Seen from behind, a serving robot's screen and neck need a cover over their steel bracket, cables and stop switch. The datum is the centre of the screen housing's back, which leans back 32 degrees. The bracket's rear face lies 5 mm behind it, with M4 threads on the centreline 8 and 92 mm down the slope. Leads up to 5 mm thick run along that face. From 108 mm down the slope, the neck has its rear edges 22 mm behind the datum plane, 116 mm apart, and leads into a column, whose top edge crosses the cover's back 124 mm down the slope in the middle and 127 mm at the sides. Level above, a top cover begins 90 mm higher than the datum; it is 194 mm wide in front and 156 mm at its back edge, 130 mm behind the datum. The stop switch hangs down from it to 75 mm above the datum, 52 mm left and 94 mm behind. The cover bears only hands and cloths. Quantity: 1,000 a year.

Below, the cover only has to clear some leads; above, it must swallow a switch that hangs far behind the screen. So it starts as a slim back for the neck, about 117 mm wide and 25 mm behind the screen housing, and then spreads outward and back to meet the top cover's outline, 1 mm inside it at the back and nearly 2 mm at the front.

Along the bracket this leaves 17.5 mm of room inside, ample for 5 mm leads.

The cover carries no load, so 2.5 mm of ABS is enough; the spreading sides come out thicker, at up to about 3.5 mm. It is injection moulded, and its rim is stepped: it follows the screen housing above and the neck's edges below, 0.2 mm clear of both. The cover ends 130 mm down the slope, 6 mm inside the column in the middle and 3 mm at the sides. If it ended at 122 mm, it would leave a slit above the column, 2 mm high in the middle and 5 mm at the sides, with the leads behind it.

Two wells on the centreline reach 20 mm in to the bracket, and an M4 screw sits at the bottom of each. They keep the screw heads sunk and hold the cover at its right distance. The upper crease inside, where the spread ends, is rounded.

CAD program (build123d, mm):

```python
"""Hood, in the screen's own frame: x to the left as seen from behind, y up the slope, z out of the screen. The brief's datum is at (0, 0, -30).
The table HOOD is upright instead, with y toward the rear and z up from the floor; there the datum is at y = -149.6, z = 1124.1."""

import math
from functools import cache
from build123d import *

THIN_WALL = 2.5
THIN_COVE = THIN_WALL / 2
ROOT = 0.8
HEAD_PLATE = 5
CLEAR = {2: 2.4, 3: 3.4, 4: 4.5, 5: 5.5, 6: 6.6, 8: 9}  # clearance holes by thread
HEAD_Y, HEAD_Z, HEAD_LEAN = -175, 1140, 32
HEAD_DEPTH = 30
NECK_BACK = -52
NECK_TOP = -108
HOOD_SCREWS = ((0, -92), (0, -8))
HOOD = ((1000, -197.6, 56.5, 58.5, 6), (1130, -116.4, 56.5, 58.5, 6), (1182, -32, 72, 92, 20), (1214, -21, 77, 96, 22))  # z, back y, half widths back and front, corner
HOOD_RIM = -HEAD_DEPTH - 0.2
FOOTED = (Align.CENTER, Align.CENTER, Align.MIN)
HUNG = (Align.CENTER, Align.CENTER, Align.MAX)
HEAD = Pos(0, HEAD_Y, HEAD_Z) * Rot(90 - HEAD_LEAN, 0, 0)


@cache
def boss(d, height, pilot=0, depth=0):
    """A drafted boss that stands on z = 0, d across at its tip, with a cored hole."""
    with BuildPart() as part:
        Cone(d / 2 + 0.012 * height, d / 2, height, align=FOOTED)
        if pilot:
            with Locations((0, 0, height)):
                Cone(pilot / 2 - 0.009 * depth, pilot / 2, depth, align=HUNG, mode=Mode.SUBTRACT)
    return part.part


@cache
def sink(d, depth, hole=0, floor=THIN_WALL, root=ROOT):
    """The room in a screw well that goes in from z = 0 toward +z, and the hole through its floor."""
    with BuildPart() as part:
        Cone(d / 2 + 0.012 * depth, d / 2, depth - floor, align=FOOTED)
        if root:
            fillet(part.edges().group_by(Axis.Z)[-1], root)
        if hole:
            Cylinder(hole / 2, depth + 1, align=FOOTED)
    return part.part


def hood_plan(back, half_back, front, half_front, corner, front_corner=0):
    with BuildSketch() as plan:
        Polygon((-half_front, front), (half_front, front), (half_back, back), (-half_back, back), align=None)
        fillet(plan.vertices().group_by(Axis.Y)[-1], corner)
        if front_corner:
            fillet(plan.vertices().group_by(Axis.Y)[0], front_corner)
    return plan.sketch


@cache
def hood_body(inset=0):
    """The back of the neck, which spreads behind the screen into the housing of the stop button; in the head's frame."""
    lean = math.radians(HEAD_LEAN)
    with BuildPart() as body:
        for z, back, half_back, half_front, corner in HOOD:
            front = HEAD_Y + (20 - inset + (z - HEAD_Z) * math.sin(lean)) / math.cos(lean)
            with BuildSketch(Plane(HEAD.inverse() * Pos(0, 0, z + 0.7 * inset))):
                add(hood_plan(back - 0.75 * inset, half_back - inset, front, half_front - inset, corner - inset))
        loft(ruled=True)
    return body.part


@cache
def hood_bounds():
    """The hood lies behind the head and the neck, 0.2 clear of both, and ends inside the column."""
    with BuildPart() as bounds:
        with BuildSketch(Plane.YZ):
            Polygon((NECK_TOP - 20, -200), (300, -200), (300, HOOD_RIM), (NECK_TOP + 1.4, HOOD_RIM), (NECK_TOP + 0.2, NECK_BACK - 0.2), (NECK_TOP - 22, NECK_BACK - 0.2), align=None)
        extrude(amount=200, both=True)
    return bounds.part


@cache
def make_hood():
    depth = -NECK_BACK + 3 - HEAD_DEPTH - HEAD_PLATE
    with BuildPart() as room:  # upright, with its upper crease rounded
        add(HEAD * hood_body(THIN_WALL))
        crease = room.edges().filter_by_position(Axis.Z, HOOD[2][0], HOOD[2][0] + THIN_WALL)
        fillet(crease.sort_by(Axis.Y)[1:], THIN_COVE)
    with BuildPart() as hood:
        add(hood_body())
        add(HEAD.inverse() * room.part, mode=Mode.SUBTRACT)
        add(hood_bounds(), mode=Mode.INTERSECT)
        with Locations(*[(x, y, NECK_BACK - 3) for x, y in HOOD_SCREWS]):
            with Locations(Pos(0, 0, 1) * Rot(0, 0, 90)):
                add(boss(13.5, depth - 1))
                fillet(hood.edges(Select.NEW), ROOT)
            with Locations((0, 0, -1)):
                add(sink(9.5, depth + 1, CLEAR[4]), mode=Mode.SUBTRACT)
    return hood.part


result = make_hood()
```
